- Joins two rotor booms to the sleeves inside a drone's left wing.
- Datum: the booms' common axis; distances aft from the wing's leading edge, mm.
- Booms: 25 diameter tubes. The front one ends at 55, the rear one at 193. Each has a 3.1 hole in its underside, 12 from that end, and must be held rolled by 3°, so that its rotor leans outboard.
- Sleeves, crossing at right angles: 22 diameter at 68, 7.8 above the axis; 18 diameter at 177, 5.9 above.
- Wing at this place: 276 long, 33 deep at most. Its underside lies at most 9 below the axis and is open along the booms: parts may hang below it there, and stand 30 out behind. Its upper skin is open over the booms ahead of 29 and aft of 170: parts may stand out above it there.
- Rotors at −255 and 503 each lift with up to 32 N.
- Cables up to 3.2 thick enter from the side between the sleeves and run into both booms.
- A broken boom must be replaceable with hand tools.
- 300 a year, and 300 right-handed ones that differ only in the roll's direction.

The front boom is the hard case: it can enter only as far as 55 mm before it meets the sleeve. I put the mouth at 2 mm, which gives a 53 mm seat. The rotor's 32 N on a 257 mm lever then presses the boom's inner end with 155 N. A closed tube, 29 mm outside and 2 mm thick round the boom, takes that better than two screwed halves. Rings of 2.6 mm surround the sleeves.

At 600 a year in all, one injection mould pays, with a slide that changes between left and right. Glass-filled nylon gives the stiffness. The bore's core needs 0.6° of draft, which would leave a boom loose, so both seats are reamed to 25.03 mm.

At each mouth a 2 mm slit and an M3 screw clamp the boom. A second screw, in a threaded insert, enters the boom's hole. It stands 0.6 mm off centre, which sets the 3° roll. Windows between the rings let the cables in.

The model, in CadQuery:

```python
"""Left saddle."""

import math
import cadquery as cq

WING_Z = 258
INCIDENCE = 1
GLUE = 0.1
SPAR_Z = 7  # the axes of the spars and of their sleeves, above the wing's chord
SPARS = ((68, 22), (177, 18))  # y and the sleeve's diameter
INSERT_D = 4
INSERT_LENGTH = 4
BOOM_X, BOOM_Z, BOOM_D, BOOM_BORE, BOOM_LENGTH = 365, 256, 25, 23, 280
ROTOR_Y, BOOM_SETBACK = (-255, 503), 30
CANT = 3  # all four rotors lean outboard, so that their thrust adds to their torque in yaw
SADDLE_Y, SADDLE_D = (2, 300), 29
SADDLE_RING, SADDLE_DRAFT, SADDLE_CORE, BOOM_PLAY = 2.6, 0.6, 24.5, 0.03  # a ring round each sleeve; the booms' seats are reamed from the core's taper
SADDLE_WINDOWS, SADDLE_WINDOW_Z = ((93, 121), (128, 159)), (-3.5, 9.5)  # for the cables
SADDLE_SLIT, SADDLE_LUG, PINCH_AT, PINCH_Z = (2, 24), (10, 12, 23), 10, -18.5  # the clamp at each mouth
INDEX_AT = 12
INDEX_BOSS = (9, 18)
M3_CLEAR = 3.4
ON_WING = cq.Location((0, 0, WING_Z), (1, 0, 0), -INCIDENCE)
ON_BOOM = cq.Location((BOOM_X, 0, BOOM_Z))


def rod(a, b, d):
    a, b = cq.Vector(*a), cq.Vector(*b)
    return cq.Solid.makeCylinder(d / 2, (b - a).Length, a, b - a)


def turned(profile):
    """A body of revolution about y from its profile (radius, y), closed on the axis."""
    points = [(0, profile[0][1]), *profile, (0, profile[-1][1])]
    return cq.Workplane("YZ").polyline([(y, -r) for r, y in points]).close().revolve(360, (0, 0, 0), (1, 0, 0))


def cone(at, side, length, d0, d1):
    """A cone along x, from the saddle's middle to one side."""
    return cq.Solid.makeCone(d0 / 2, d1 / 2, length, cq.Vector(*at), cq.Vector(side, 0, 0))


def window(width, height, radius):
    return cq.Sketch().rect(width, height).vertices().fillet(radius)


SADDLE_SPARS = [((ON_BOOM.inverse * ON_WING * cq.Location((BOOM_X, y, SPAR_Z))).toTuple()[0], sleeve) for y, sleeve in SPARS]
BOOM_ENDS = (ROTOR_Y[0] + BOOM_SETBACK + BOOM_LENGTH, ROTOR_Y[1] - BOOM_SETBACK - BOOM_LENGTH)
INDEX_X = -(BOOM_D + BOOM_BORE) / 4 * math.sin(math.radians(CANT))
INDEX_Y = (BOOM_ENDS[0] - INDEX_AT, BOOM_ENDS[1] + INDEX_AT)
PINCH_Y = (SADDLE_Y[0] + PINCH_AT, SADDLE_Y[1] - PINCH_AT)


def saddle_outside():
    """What the mould's halves form: one closed tube with a ring round each sleeve, windows for the cables and a lug at each mouth."""
    r, (y0, y1), (lug_w, lug_length, lug_deep) = SADDLE_D / 2, SADDLE_Y, SADDLE_LUG
    saddle = turned([(r - 0.6, y0), (r, y0 + 1.5), (r, y1 - 1.5), (r - 0.6, y1)])
    for side in (1, -1):
        for at, d in SADDLE_SPARS:
            saddle = saddle.union(cone(at, side, r + GLUE / 2, d + 2 * SADDLE_RING, d + 2 * SADDLE_RING - 0.4))
    for y in PINCH_Y:
        lug = (
            cq.Workplane("YZ", origin=(0, y, -(lug_deep + 5) / 2))
            .placeSketch(window(lug_length, lug_deep - 5, 4))
            .extrude(lug_w / 2, both=True, taper=2 * SADDLE_DRAFT)
        )
        saddle = saddle.union(lug)
    for y in INDEX_Y:
        saddle = saddle.union(rod((0, y, 0), (0, y, -INDEX_BOSS[1]), INDEX_BOSS[0]))

    z0, z1 = SADDLE_WINDOW_Z
    grow = (r + 1) * math.tan(math.radians(2 * SADDLE_DRAFT))
    for w0, w1 in SADDLE_WINDOWS:
        inner = window(w1 - w0, z1 - z0, 3.5)
        outer = window(w1 - w0 + 2 * grow, z1 - z0 + 2 * grow, 3.5 + grow)
        for side in (1, -1):
            opening = (
                cq.Workplane("YZ", origin=(0, (w0 + w1) / 2, (z0 + z1) / 2))
                .placeSketch(inner, outer.moved(cq.Location((0, 0, side * (r + 1)))))
                .loft()
            )
            saddle = saddle.cut(opening)
    for side in (1, -1):
        for at, d in SADDLE_SPARS:
            saddle = saddle.cut(cone(at, side, r + 1, d + GLUE, d + GLUE + 0.3))
    for y in PINCH_Y:
        saddle = saddle.cut(rod((-r, y, PINCH_Z), (r, y, PINCH_Z), M3_CLEAR))
    return saddle


def saddle_cores():
    """What the two slides form, from each mouth to the middle: the bore with its lead-in, and the clamp's slit."""
    middle, (slit, slit_length), lean = sum(SADDLE_Y) / 2, SADDLE_SLIT, math.tan(math.radians(SADDLE_DRAFT))
    deep = SADDLE_LUG[2] + 2
    cores = []
    for y, s in zip(SADDLE_Y, (1, -1)):
        u0, u1, end = slit / 2, slit / 2 - slit_length * lean, y + s * slit_length
        blade = (
            cq.Workplane("XY", origin=(0, 0, -deep))
            .polyline([(u0, y), (u1, end), (-u1, end), (-u0, y)])
            .close()
            .extrude(deep)
        )
        bore = turned([(BOOM_D / 2 + 0.6, y), (SADDLE_CORE / 2, y + s), (SADDLE_CORE / 2 - abs(middle - y) * lean, middle)])
        cores.append(bore.union(blade))
    return cores


def index_pins():
    """What the third slide forms: the holes for the index screws and their inserts."""
    x, foot = INDEX_X, -INDEX_BOSS[1]
    return [
        cq.Workplane(obj=rod((x, y, foot - 1), (x, y, foot + INSERT_LENGTH + 0.5), INSERT_D))
        .union(rod((x, y, foot), (x, y, foot / 2), M3_CLEAR))
        for y in INDEX_Y
    ]


def make_left_saddle():
    """Each boom is clamped at its mouth and keyed by a screw; left and right differ only in the side to which that screw is set."""
    saddle, seat = saddle_outside(), (BOOM_D + BOOM_PLAY) / 2
    for tool in [*saddle_cores(), *index_pins()]:
        saddle = saddle.cut(tool)
    for mouth, end, s in zip(SADDLE_Y, BOOM_ENDS, (1, -1)):  # the seat ends in the drill's cone
        saddle = saddle.cut(turned([(seat, mouth), (seat, end), (SADDLE_CORE / 2, end), (SADDLE_CORE / 2 - 2.5, end + s * 1.5)]))
    return saddle


result = make_left_saddle()
```
